A spraying drone stands on two long runners, each held at its middle by one leg and carrying a foot at each end. Design the runner. Datum: its middle; mm.

1. The leg's joint is a sleeve 170 long with a bore of 20.3, and M4 cross bolts at ±40.
2. Each foot takes the runner from 306 to 333, in a seat for a 20 mm round, with an M4 cross bolt at ±317. All cross bolts lie level.
3. In the worst landing one foot alone takes 363 N upward, at 321 from the middle.
4. Wet ground and crop chemicals.
5. Every gram counts against payload.
6. 200 a year.

The seats ask for a round of 20, and the landing sets the wall. At the middle the moment is 363 N × 321 mm = 117 N m. A tube 20 × 2.5 has a section modulus of 537 mm³ and carries 217 MPa, under half the yield of 7075-T6. A 1 mm wall would carry about 430 MPa, too close.

The moment falls toward the feet, so the thick wall is wasted there. I bore the tube out to 17 for 130 mm from each end. Where the bore ends the moment is 363 N × 119 mm = 43 N m, and the thinner tube carries 115 MPa. This saves about 37 g on each runner.

The four bolt holes lie level, at mid-height, where a landing strains the tube least. The runner is sawn to 664, drilled in a jig, bored from both ends and anodised.

CAD program (FreeCAD, mm):

```python
"""Skid."""

import FreeCAD as App
import Part
from FreeCAD import Vector

X = Vector(1, 0, 0)
Y = Vector(0, 1, 0)
SIDES = (1, -1)
CLEAR = {2.5: 2.9, 3: 3.4, 4: 4.5, 5: 5.5, 6: 6.6, 12: 12.3}
SKID_L = 664
TUBE_D = 20
SKID_WALL = 2.5
SKID_BORE = (17, 130)  # toward the feet the skid bends less, and is bored out
FOOT_Y = 321
FOOT_BOLT = 4
BOOM_Y = 40


def rod(at, way, d, length):
    return Part.makeCylinder(d / 2, length, at, way)


def cross_bore(at, way, d, length):
    """A hole that reaches equally far to both sides of at."""
    return rod(at - way * (length / 2), way, d, length)


def drilled(at, way, d, depth):
    """A blind hole that ends in the drill's point."""
    point = Part.makeCone(d / 2, 0, 0.3 * d, at + way * depth, way)
    return rod(at, way, d, depth).fuse(point)


def tube(d, wall, start, end):
    """A length of tube along x."""
    at = Vector(start, 0, 0)
    return rod(at, X, d, end - start).cut(rod(at, X, d - 2 * wall, end - start))


skid = tube(TUBE_D, SKID_WALL, -SKID_L / 2, SKID_L / 2)
for side in SIDES:  # the holes lie level, where a landing strains the tube least
    for x in (BOOM_Y, FOOT_Y - FOOT_BOLT):
        skid = skid.cut(cross_bore(Vector(side * x, 0, 0), Y, CLEAR[4], 2 * TUBE_D))
    skid = skid.cut(drilled(Vector(side * SKID_L / 2, 0, 0), X * -side, *SKID_BORE))

result = skid
Part.show(result)
```
